Design the locking arm of a quarter-turn latch. It sits on a spindle behind a cabinet door, grips behind the body's lip and pulls the door onto a soft gasket. Measure from the spindle's axis, and back from the door's outer face.

- The lip's flat back lies 25 mm behind the face and starts 29.5 mm sideways from the axis. The side wall is 49 mm away.
- Unlatched, the arm hangs down and must pass an opening whose edge is 27 mm from the axis.
- Spindle: a 7.8 mm square, 3.8 mm long, behind a shoulder at 25 mm. An M5 screw with a 15 mm washer clamps the arm.
- A fixed lug spans 60° between radii of 7 and 11 mm, over the same depth. Seen from the front, with the side wall on the left, it runs from 15° to 75° above the horizontal on the right. It must stop the arm at both ends of its 90° turn.
- The gasket needs 2 mm of squeeze.
- The shut door may be pulled with 150 N.
- 500 a year, used indoors.

Pulled at the door, this arm bends like a short cantilever, so it is 4 mm S355 plate, 22 mm wide. Beside the square hole 14 mm of that width remain, about 29 mm from the middle of the grip: at most 150 × 29 / (14 × 4² / 6) = 117 MPa.

It reaches 36 mm from the axis and so covers 6.5 mm of flat lip. Hanging down, it is 11 mm wide to each side and passes the opening's edge with 16 mm to spare.

The leading edge is ground to a ramp that rises 3 mm over 15 mm. It catches the lip while the door still stands up to 3 mm out, which is more than the 2 mm that the gasket must give.

Behind the hub a notch of 150° takes the 60° lug and leaves exactly 90° of turn. The 8 mm square hole is broached after laser cutting. At 4 mm the plate is thicker than the square is long, so the screw clamps it firmly. Zinc plating protects it.

The part in FreeCAD (millimetres):

```python
"""Latch cam, drawn latched and seen from the front: the arm points left, along -x.

The origin lies on the spindle's axis at the arm's back, 29 mm behind the door's outer face; z points forwards.
"""

import FreeCAD as App
import Part
from FreeCAD import Vector

FINE_BLEND = 0.5
BARREL_D = 22
SPINDLE_SQUARE = 8
CAM_T = 4
CAM_W = BARREL_D
CAM_REACH = 36
STOP_LUG, CAM_NOTCH_D = (15, 75), 13.4  # the lug on the latch's fixed barrel, from and to in degrees from +x, stands in a notch of the cam
RAMP_L, RAMP_W, RAMP_LAND = 16, 15, 1  # the cam's lead-in
THROW = 90
UP = Vector(0, 0, 1)


def sector(radius, start, end):
    """A piece of a disc between two rays from the origin, in degrees."""
    return Part.makeCylinder(radius, CAM_T, Vector(), UP, end - start).rotated(Vector(), UP, start)


r = CAM_W / 2

# arm, with its two outer corners rounded
part = Part.makeBox(CAM_REACH, CAM_W, CAM_T, Vector(-CAM_REACH, -r, 0))
for y, radius in ((r, 6), (-r, 3)):
    middle = Vector(-CAM_REACH, y, CAM_T / 2)
    part = part.makeFillet(radius, [e for e in part.Edges if e.CenterOfMass.isEqual(middle, 1e-5)])

# round end, with the notch for the stop lug
part = part.fuse(sector(BARREL_D / 2, -90, 90)).removeSplitter()
part = part.cut(sector(BARREL_D, STOP_LUG[0] - THROW, STOP_LUG[1]))
hub = Part.makeCylinder(CAM_NOTCH_D / 2, CAM_T).rotated(Vector(), UP, 180)  # seam inside the arm
part = part.fuse(hub).removeSplitter()

# spindle hole
spindle = Part.makeBox(SPINDLE_SQUARE, SPINDLE_SQUARE, CAM_T, Vector(-SPINDLE_SQUARE / 2, -SPINDLE_SQUARE / 2, 0))
upright = [e for e in spindle.Edges if abs(e.CenterOfMass.z - CAM_T / 2) < 1e-5]
part = part.cut(spindle.makeFillet(FINE_BLEND, upright))

# lead-in that draws the door onto its gasket
ramp = Part.makePolygon([
    Vector(-CAM_REACH, r - RAMP_W, CAM_T),
    Vector(-CAM_REACH, r, CAM_T),
    Vector(-CAM_REACH, r, RAMP_LAND),
    Vector(-CAM_REACH, r - RAMP_W, CAM_T),
])
part = part.cut(Part.Face(ramp).extrude(Vector(RAMP_L, 0, 0)))

result = part.removeSplitter()
Part.show(result)
```
